We need the foot that holds a robot hand upright on a lab bench. Datum: bench surface z = 0, x and y from the forearm's centre line, the operator at −y.

The forearm is two upright plates, 116 mm wide and 5 mm thick. Their inner faces are at y = ±14 and their lower edges at z = 6. M3 bolts pass through both plates at x = ±53, z = 11 and 25.

The foot also carries the stop switch, facing the operator: a snap-in rocker for a 28.5 × 22 mm cut-out, 26 mm deep with its tabs. A circuit board with its plugs takes the room in front of the forearm to y = −50, above z = 22.

Four M5 screws go into the bench, at places you choose. If the hand is blocked, its wrist pushes back with 18 N forward or 22 N sideways, 474 mm up. The whole hand is carried about, so save weight. Ten a year.

The blocked hand sets the size: 18 N × 474 mm is 8.5 N m, half on each side.

I make an open frame, 6 mm thick and 128 mm wide, with two 16 mm rails under the plates' bolts and 8 mm ribs between them. The M5 holes lie in the rails, 94 mm apart, so each takes 45 N. At the lug's edge, 45 mm from the front screw, the rail sees 45 × 45 / 96 = 21 MPa, which PLA bears.

Two lugs, 8 mm thick and 28 mm deep, fill the gap between the plates and take the M3 bolts. A gusset runs from each onto the middle rib, against sideways push.

The switch sits in a console 33 mm high at the front, with 2.4 mm walls, open at the top and back for its wires. It stands 22 mm clear of the board's plugs.

Filament printing suits ten flat frames a year. Printed as it stands, the rails bend along their layers.

The model, in CadQuery:

```python
"""Foot."""

import cadquery as cq

CLEAR = {2: 2.3, 3: 3.3}
PLATE_Y = 14
RIB_W = 4
FOOT_X, FOOT_Y, FOOT_T, FOOT_R, BENCH_HOLE = 64, (-68, 44), 6, 9, 5.5
FOOT_RAIL, FOOT_RIB = 16, 8  # an open frame: two rails carry the lugs and the bench bolts, and ribs tie them
SPACER_W = 8
SPACER_L = 24
SPACER_BOLTS = (-7, 7)
FOOT_LUG = (53, FOOT_T + SPACER_L / 2)
SPACER_WINDOW = (20, 6)  # the slot through each lug: long, high
SWITCH_CUT = (28.5, 22)
CONSOLE_Y, CONSOLE_W, CONSOLE_H, CONSOLE_L, CONSOLE_T = -102, 44, 33, 30, 2.4

SWITCH = cq.Plane(origin=(0, CONSOLE_Y, FOOT_T + CONSOLE_H / 2 - 1), xDir=(1, 0, 0), normal=(0, -1, 0))


def both(half):
    return -half, half


def block(xs, ys, zs):
    size = [b - a for a, b in (xs, ys, zs)]
    return cq.Workplane("XY").box(*size, centered=False).translate((xs[0], ys[0], zs[0]))


def rounded(xs, ys, r):
    """A block as thick as the foot, with round corners."""
    return block(xs, ys, (0, FOOT_T)).edges("|Z").fillet(r)


x, z = FOOT_LUG
inside, half = FOOT_X - FOOT_RAIL, FOOT_RIB / 2
windows = [(xs, ys) for xs in ((-inside, -half), (half, inside)) for ys in ((FOOT_Y[0] + FOOT_RIB, -half), (half, FOOT_Y[1] - FOOT_RIB))]

foot = rounded(both(FOOT_X), FOOT_Y, FOOT_R).union(block(both(CONSOLE_W / 2), (CONSOLE_Y, 0), (0, FOOT_T)))
foot = foot.cut(
    cq.Workplane("XY")
    .pushPoints([(i * (FOOT_X - FOOT_R), y) for i in (-1, 1) for y in (FOOT_Y[0] + FOOT_R, FOOT_Y[1] - FOOT_R)])
    .circle(BENCH_HOLE / 2)
    .extrude(FOOT_T)
)
for xs, ys in [*windows, (both(CONSOLE_W / 2 - half), (CONSOLE_Y + FOOT_RIB, FOOT_Y[0]))]:
    foot = foot.cut(rounded(xs, ys, FOOT_R / 2))

# lugs for the forearm's plates, and their gussets
root = x - SPACER_W / 2
gusset = (
    cq.Workplane("XZ")
    .polyline([(root, FOOT_T), (root, FOOT_T + SPACER_L), (root - SPACER_L, FOOT_T)])
    .close()
    .extrude(RIB_W / 2, both=True)
)
lug = (
    block((root, x + SPACER_W / 2), both(PLATE_Y), (FOOT_T, FOOT_T + SPACER_L))
    .cut(
        cq.Workplane("XZ", origin=(0, PLATE_Y, 0))
        .pushPoints([(x, z + dz) for dz in SPACER_BOLTS])
        .circle(CLEAR[3] / 2)
        .extrude(2 * PLATE_Y)
    )
    .cut(cq.Workplane("YZ", origin=(x, 0, z)).slot2D(*SPACER_WINDOW).extrude(SPACER_W / 2, both=True))
    .union(gusset)
)
foot = foot.union(lug).union(lug.mirror("YZ"))

# the switch's console
console = (
    cq.Workplane("YZ")
    .polyline([
        (CONSOLE_Y, FOOT_T),
        (CONSOLE_Y + CONSOLE_L, FOOT_T),
        (CONSOLE_Y + CONSOLE_T, FOOT_T + CONSOLE_H),
        (CONSOLE_Y, FOOT_T + CONSOLE_H),
    ])
    .close()
    .extrude(CONSOLE_W / 2, both=True)
    .cut(block(both(CONSOLE_W / 2 - CONSOLE_T), (CONSOLE_Y + CONSOLE_T, FOOT_Y[0]), (FOOT_T, FOOT_T + CONSOLE_H)))
    .cut(cq.Workplane(SWITCH).box(SWITCH_CUT[0] + 0.2, SWITCH_CUT[1], 2 * CONSOLE_T))
)

result = foot.union(console)
```
